- Seals a motor's power lead where it enters a metal hood, and passes the clamp's grip to the jacket.
- Lead: round jacket, 11 mm.
- Hood: 14 mm bore. From the inner face of its wall to the outer end of the cradle is 10.9 mm.
- Clamp: 7.6 mm wide, over the cradle; it closes 0.7 mm onto the part.
- The part goes in from outside, by hand, and must then stay put both ways under a 100 N pull on the lead.
- Water jets (IP65), oil, up to about 90 °C.
- The lead may be flexed where it comes out.
- 20,000 a year.

Sealing on two surfaces at once, jacket and bore, calls for a moulded rubber sleeve. NBR suits the oil.

The inside is 10.7 mm, so it stretches 0.3 mm over the jacket. The outside is 14.3 mm in the 14 mm bore. That leaves 1.8 mm of wall for the clamp to squeeze, and I estimate 200 N of hold on the jacket, to be tested.

A lip 15.8 mm across sits behind the hood's wall and a 17 mm collar sits outside the cradle, 10.9 mm apart, so neither push nor pull shifts the sleeve. The lip's leading side is bevelled, and it folds through the bore by hand.

Beyond the collar a 4 mm tail thins from 1.5 to 0.8 mm over the jacket, so the lead doesn't bend at a hard edge. The mould parts at the collar, which keeps flash off both sealing surfaces.

The model, in build123d:

```python
"""Power grommet."""

from functools import cache
from math import radians, tan
from build123d import *

CORE_DRAFT = 2.5
HOOD_BASE = (42.4, 19.4, 2.5)
HOOD_WALL = 2
GROMMET_R, GROMMET_H, GROMMET_SQUEEZE, GROMMET_TAIL = 7, 8.5, 0.15, 4
GROMMET_LIP, GROMMET_COLLAR = (0.9, 1.5), (1.5, 1.5)  # inside the wall and outside the clamp: height and thickness
CRADLE_L = 8.5
POWER_LEAD_D = 11


def lean(depth, angle=CORE_DRAFT):
    return depth * tan(radians(angle))


def outline(points, plane=Plane.XY):
    """A closed sketch through (u, v), or (u, v, corner radius)."""
    with BuildSketch(plane) as sketch:
        with BuildLine():
            Polyline([p[:2] for p in points], close=True)
        make_face()
        for u, v, radius in (p for p in points if len(p) == 3):
            fillet(sketch.vertices().sort_by_distance((u, v, 0))[0], radius)
    return sketch.sketch


def section(points):
    """A half section through (radius, z), to revolve about the axis."""
    return outline(points, Plane.XZ)


HOOD_FRONT = -HOOD_BASE[1] / 2
CRADLE_END = HOOD_FRONT - CRADLE_L
GROMMET_Y = HOOD_FRONT + HOOD_WALL + lean(GROMMET_H)  # where the grommet's lip bears
GROOVE_L = GROMMET_Y - CRADLE_END
GROMMET_L = GROOVE_L + GROMMET_COLLAR[1] + GROMMET_TAIL


def grommet_bore(lead):
    return lead - 0.2 * (GROMMET_R - lead / 2)


def grommet(lead):  # wall and clamp lie in the groove between its lip, at z = 0, and its collar
    bore, sleeve, lip, collar = grommet_bore(lead) / 2, GROMMET_R + GROMMET_SQUEEZE, GROMMET_R + GROMMET_LIP[0], GROMMET_R + GROMMET_COLLAR[0]
    with BuildPart() as part:
        revolve(section([(bore, -GROMMET_LIP[1]), (GROMMET_R - 0.2, -GROMMET_LIP[1]), (lip, -0.4), (lip, 0), (sleeve, 0), (sleeve, GROOVE_L), (collar, GROOVE_L), (collar, GROOVE_L + GROMMET_COLLAR[1]),
                         (lead / 2 + 1.5, GROOVE_L + GROMMET_COLLAR[1]), (lead / 2 + 0.8, GROMMET_L), (bore, GROMMET_L)]), Axis.Z)
    return part.part


@cache
def make_power_grommet():
    return grommet(POWER_LEAD_D)


result = make_power_grommet()
```
